An action camera of up to 160 g rides on top of a freestyle drone. Design the piece that joins it to the deck; it should soften vibration and give way in a crash instead of breaking.

- Flat deck below, with four M3 screws. From the midpoint of the front pair, in mm: (0, ±12.8) and (41.5, ±13.5), x toward the tail.
- The camera has two fingers, 3 thick, 15 round, 6.2 apart between centres, on an M5 bolt lying across the frame. The nut is 8 across flats.
- The user sets the tilt by hand and tightens with one tool, so the nut must not turn.
- Load at the bolt: 16 N in a hard manoeuvre.
- Overall height above the deck: 20 at most.
- 500 a year for three years.

Softness is part of the job, so the mount is TPU. It is injection moulded, which suits 1,500 pieces over three years. Two slides form the bolt's bore and the nut's pocket.

A low bolt shortens the lever on a soft base. It lies 8 mm above the deck, which leaves the 15 mm fingers 0.5 mm of room below. To make that room, the gaps between the prongs run right through the 2 mm base. The whole piece is 14.1 mm high.

Three prongs leave two gaps of 3.2 mm. The middle prong is 3 mm thick and the outer ones 5.5 mm, since they take the bolt's squeeze. Four splayed ribs brace them and leave the bolt head a flat seat.

The nut's pocket is 7.7 mm across flats and 3 mm deep, so it grips the nut and stops it turning. The bolt stands 20.2 mm behind the front screws, near the middle of the four. How far the mount sways at 16 N is to be tested.

The part in CadQuery (millimetres):

```python
"""Camera mount. x runs toward the tail from the bolt, 20.2 mm behind the front screws; z runs up from the deck.
CAGE_TOP (the front screws), FRONT_POST (the rear ones) and MOUNT_X (the bolt) are places on the whole frame, which has its own origin."""

import math
import cadquery as cq

M3_MOULDED = 3.4
LEAD_IN = 0.3  # at the mouths of screw holes and seats
STRETCH = 0.15  # a TPU seat is so much smaller on each side than what it grips
DRAFT = 0.5
CAGE_TOP = (-69.5, 12.8)
FRONT_POST = (-28.0, 13.5)
WAIST = 13.6
MOUNT_X, MOUNT_T = -49.3, 2.0
MOUNT_HALF = [(-19.4, 7.0, 2.5), (-24.2, 9.5, 3.5), (-24.2, 17.2, 4.4), (-12.2, 17.2, 4), (-8.0, WAIST, 2), (8.0, WAIST, 2),
              (12.3, 17.8, 4), (25.5, 17.8, 4.5), (25.5, 9.8, 3.5), (17.8, 7.0, 3.5)]
PIVOT_H, PIVOT_BORE = 8.0, 5.3
PRONG_R, PRONG_SPAN, PRONG_FLANK, PRONG_FOOT_R = 6.1, 20.4, 24, 7.0
FINGER_GAP, FINGER_PITCH, FINGER_ROOM = 3.2, 6.2, 8.2
FINGER_WELL = 7.4  # where the gaps run out through the base
TOE = [(6.3, 8.7, 6.5), (13.0, 12.1, 2.9)]  # x, y and height of both ends of a rib; four brace the outer prongs and leave the bolt a flat seat 11 across
TOE_W, TOE_ROUND, MOUNT_ROUND = 2.8, 0.6, 0.6
NUT_AF, NUT_DEEP = 8.0, 3.0  # the far prong grips an ISO 4032 M5 nut


def both_sides(places):
    """Each place and its mirror image in y, the left one first."""
    return [(x, side * y) for x, y in places for side in (-1, 1)]


def whole(half):
    """A symmetric outline from the corners of its half at +y."""
    return half + [(x, -y, r) for x, y, r in reversed(half)]


def outline(plane, corners):
    """A closed wire on a plane from corners (x, y, radius), which may run either way round."""
    wire = cq.Workplane(plane)
    for i, (x, y, r) in enumerate(corners):
        corner = cq.Vector(x, y)
        back = (cq.Vector(*corners[i - 1][:2]) - corner).normalized()
        ahead = (cq.Vector(*corners[(i + 1) % len(corners)][:2]) - corner).normalized()
        half_angle = back.getAngle(ahead) / 2
        setback = r / math.tan(half_angle)
        start = corner + back * setback
        wire = wire.lineTo(start.x, start.y) if i else wire.moveTo(start.x, start.y)
        if r:
            middle = corner + (back + ahead).normalized() * (r / math.sin(half_angle) - r)
            end = corner + ahead * setback
            wire = wire.threePointArc((middle.x, middle.y), (end.x, end.y))
    return wire.close()


lean = math.radians(PRONG_FLANK)
apex = PIVOT_H + PRONG_R / math.sin(lean)
foot = (apex - MOUNT_T) * math.tan(lean)
reach = foot + PRONG_FOOT_R
side = [(-reach, 0, 0), (-reach, MOUNT_T, 0), (-foot, MOUNT_T, PRONG_FOOT_R), (0, apex, PRONG_R),
        (foot, MOUNT_T, PRONG_FOOT_R), (reach, MOUNT_T, 0), (reach, 0, 0)]

heel, tip = cq.Vector(*TOE[0]), cq.Vector(*TOE[1])
run = tip - heel
above = (
    cq.Workplane(cq.Plane(origin=heel, normal=run.cross(cq.Vector(0, 0, 1).cross(run))))
    .rect(4 * apex, 4 * apex)
    .extrude(2 * apex)
)
toes = (
    cq.Workplane("XY")
    .pushPoints([((heel.x + tip.x) / 2, (heel.y + tip.y) / 2)])
    .slot2D(math.hypot(run.x, run.y) + TOE_W, TOE_W, math.degrees(math.atan2(run.y, run.x)))
    .extrude(apex, taper=DRAFT)
    .cut(above)
    .faces(">Z").edges().fillet(TOE_ROUND)
    .mirror("XZ", union=True)
    .mirror("YZ", union=True)
)

part = (
    outline("XY", whole(MOUNT_HALF))
    .extrude(MOUNT_T)
    .faces(">Z").edges().fillet(MOUNT_ROUND)
    .union(outline("XZ", side).extrude(PRONG_SPAN / 2, both=True))
    .union(toes)
)

part = part.cut(cq.Workplane("XZ", origin=(0, 0, PIVOT_H)).cylinder(PRONG_SPAN, PIVOT_BORE / 2))
for y in (-FINGER_PITCH / 2, FINGER_PITCH / 2):
    gap = cq.Workplane("XZ", origin=(0, y, PIVOT_H))
    part = part.cut(gap.cylinder(FINGER_GAP, FINGER_ROOM)).cut(gap.box(FINGER_WELL, 2 * PIVOT_H, FINGER_GAP))

nut = (
    cq.Workplane("XZ", origin=(0, PRONG_SPAN / 2, PIVOT_H))
    .polygon(6, (NUT_AF - 2 * STRETCH) / math.cos(math.pi / 6))
    .extrude(NUT_DEEP)
)
part = part.cut(nut)


def at_mouth(edge):
    """Whether an edge rims the bore or the nut's seat on an outer cheek."""
    c = edge.Center()
    return abs(abs(c.y) - PRONG_SPAN / 2) < 1e-3 and math.hypot(c.x, c.z - PIVOT_H) < NUT_AF / 2


part = part.edges().filter(at_mouth).chamfer(LEAD_IN)

result = (
    part.copyWorkplane(cq.Workplane("XY", origin=(0, 0, MOUNT_T)))
    .pushPoints([(x - MOUNT_X, y) for x, y in both_sides([CAGE_TOP, FRONT_POST])])
    .cskHole(M3_MOULDED, M3_MOULDED + 2 * LEAD_IN, 90)
)
```
